At each corner of a robot's lift, a vertical 20 mm steel rod hangs between two levers. Your pin passes through the rod and joins all three.

From the rod's axis outward, on both sides alike: the rod has a 12 mm H7 cross bore, and the pin must not turn or wander in it. The levers lie from 23 to 29 mm. They swing 34° on the pin in dry bearings of 12 mm bore, each with a 1 mm flange toward the rod. Both levers must be kept from sliding off, and come off for repair. A second pin, pressed into both at the middle of their length, holds them 46 mm apart, so neither can slide in toward the rod.

The rod presses down with 1.9 kN at the worst corner, and with 3.8 kN in a 2 g bump. The pin goes in from one side on the bench. It runs dry, indoors. Plan for 1,600 a year.

Between rod and levers the pin is free, so it bends. Half the bump load acts 16 mm outside the rod: 1,900 × 16 = 30 Nm. In a 12 mm section that is about 180 MPa, which C45 bears well. I turn it and oil it.

Only the middle 20 mm, inside the rod, measures 12.04 mm and grips the bore. Both ends are 11.96 mm. So one end slips through the rod before the press fit begins, and the same diameter then runs in the levers' bearings.

Spring clips hold the levers. Their grooves, 9 mm at the floor, begin 29.4 mm from the middle, which leaves each lever 0.4 mm of play. They lie outside the loaded length, so they don't weaken it. Another 3.2 mm from the groove's start to the tip backs the clip, for 65.2 mm in all.

The model, in FreeCAD:

```python
"""Top pin."""

import FreeCAD as App
import Part
from FreeCAD import Vector

LEAD_IN = 0.4
LINK_T = 6
PIN_D = 12
PIN_RUN = 11.96
PIN_PRESS = 12.04
PIN_TIP = 3.2
CLIP = (9, 18.5, 1.1)  # DIN 6799: groove, outside, thickness
GROOVE_W, END_PLAY = 1.15, 0.4
LONG_LINK_Y = 23
ROLLER_Y = LONG_LINK_Y + LINK_T + END_PLAY
TOP_CLIP_Y = ROLLER_Y
ROD_D = 20


def half_section(points):
    """Radii and heights of a turned piece, to revolve about z."""
    corners = [Vector(r, 0, z) for r, z in points]
    return Part.Face(Part.makePolygon(corners + corners[:1]))


def pin_end(clip, steps):
    """A pin's profile from its tip inward: the running diameter as far as the first of steps (diameter, height), then each of them."""
    r, tip = PIN_RUN / 2, clip + PIN_TIP
    points = [(r - LEAD_IN, tip), (r, tip - LEAD_IN)]
    for d, z in steps:
        points += [(points[-1][0], z + (d - PIN_RUN < 0.1) * LEAD_IN), (d / 2, z)]
    return points


TOP_PIN_END = pin_end(TOP_CLIP_Y, [(PIN_PRESS, ROD_D / 2)])


def clip_groove(z):
    section = half_section([(CLIP[0] / 2, z), (PIN_D, z), (PIN_D, z + GROOVE_W), (CLIP[0] / 2, z + GROOVE_W)])
    return section.revolve(Vector(0, 0, 0), Vector(0, 0, 1), 360)


end = TOP_PIN_END
clip = TOP_CLIP_Y

section = half_section([(0, end[0][1]), *end, *[(r, -z) for r, z in end[::-1]], (0, -end[0][1])])
pin = section.revolve(Vector(0, 0, 0), Vector(0, 0, 1), 360)
pin = pin.cut(clip_groove(clip))
pin = pin.cut(clip_groove(-clip - GROOVE_W))

result = pin
Part.show(result)
```
